Pan and tilt of a camera head use the same small gearmotor. One pin, to suit both, must carry its torque to the driven part without play, yet let go at 1.15 N m before the gearhead is hurt.

All distances run from the gearmotor's face.
- Shaft: 4 mm, ends at 14, with one flat 0.5 deep from 5 on. The motor's mount ends at 5.
- A key reaches in from the side only at 8.5.
- At the tilt joint, a bearing of bore 10 stands at 11 to 16, and the pin runs in it.
- Driven part: an 11 mm bore from 17.5 to 22.5, with a 13 mm recess before it from 16.5.

At the tilt joint the pin also carries a side load of up to 250 N, when the head is pushed against its stop. Closed, greased space. Four a year.

A tolerance ring does both jobs: it grips without play and slips at a set torque. It lies in a groove 9.5 mm across and 4 wide, right at the start of the driven bore. A 10.96 land beyond it keeps the ring in place and guides the bore.

The body is 10 mm, to suit the bearing. A 12.6 collar from 16.1 to 17.5 stands 0.1 clear of that bearing and fits the recess. The bore for the motor's shaft is 9.5 deep, to 15, so the shaft never bottoms.

An M3 set screw at 8.5, where the key reaches, locks the pin on the flat. The pin starts at 5.5, half a millimetre off the mount.

Everything but the screw hole is turned in line, which keeps the driven part true to the motor. 303 cuts easily and does not rust under the ring.

The part in CadQuery (millimetres):

```python
"""Clutch pin. A set screw locks it on the shaft's flat. The tolerance ring in its groove drives without play, and slips at the gearhead's peak torque."""

import cadquery as cq

LEAD = 0.3  # lead-in chamfer of seats and shaft ends
SLIP = 0.04
END_PLAY = 0.1  # keeps the tolerances of a stack from loading its bearings
TILT_BEARING = (10, 19, 5)
TILT_FLANGE = (21, 1)
MOUNT_T = 5
MAST_SHAFT_D = 4
CLUTCH_GAP, CLUTCH_SCREW_Z, CLUTCH_BORE_L, CLUTCH_RING = 0.5, 3, 9.5, (9.5, 11, 4)  # tolerance ring: groove, bore, width
TEE_HALF = 42
TILT_FACE = 27
PIN_COLLAR_D = 12.6
ARM_RECESS = (13, 1)
ARM_IN = 43.5
ARM_T = 6

CLUTCH_START, CLUTCH_COLLAR = MOUNT_T + CLUTCH_GAP, TEE_HALF + TILT_FLANGE[1] + END_PLAY - TILT_FACE
CLUTCH_SHOULDER, CLUTCH_END = ARM_IN + ARM_RECESS[1] - TILT_FACE, ARM_IN + ARM_T - TILT_FACE
CLUTCH_PROFILE = [
    (MAST_SHAFT_D / 2, CLUTCH_START),
    (TILT_BEARING[0] / 2, CLUTCH_START),
    (TILT_BEARING[0] / 2, CLUTCH_COLLAR),
    (PIN_COLLAR_D / 2, CLUTCH_COLLAR),
    (PIN_COLLAR_D / 2, CLUTCH_SHOULDER),
    (CLUTCH_RING[0] / 2, CLUTCH_SHOULDER),
    (CLUTCH_RING[0] / 2, CLUTCH_SHOULDER + CLUTCH_RING[2]),
    ((CLUTCH_RING[1] - SLIP) / 2, CLUTCH_SHOULDER + CLUTCH_RING[2]),
    ((CLUTCH_RING[1] - SLIP) / 2, CLUTCH_END),
    (0, CLUTCH_END),
    (0, CLUTCH_START + CLUTCH_BORE_L),
    (MAST_SHAFT_D / 2, CLUTCH_START + CLUTCH_BORE_L),
]

pin = (
    cq.Workplane("XZ")
    .polyline(CLUTCH_PROFILE)
    .close()
    .revolve(360, (0, 0, 0), (0, 1, 0))
    .faces("<Z or >Z")
    .edges()
    .chamfer(LEAD)
)
screw_hole = (
    cq.Workplane("YZ", origin=(0, 0, CLUTCH_START + CLUTCH_SCREW_Z))
    .circle(3 / 2)
    .extrude(TILT_BEARING[0] / 2)
)

result = pin.cut(screw_hole)
```
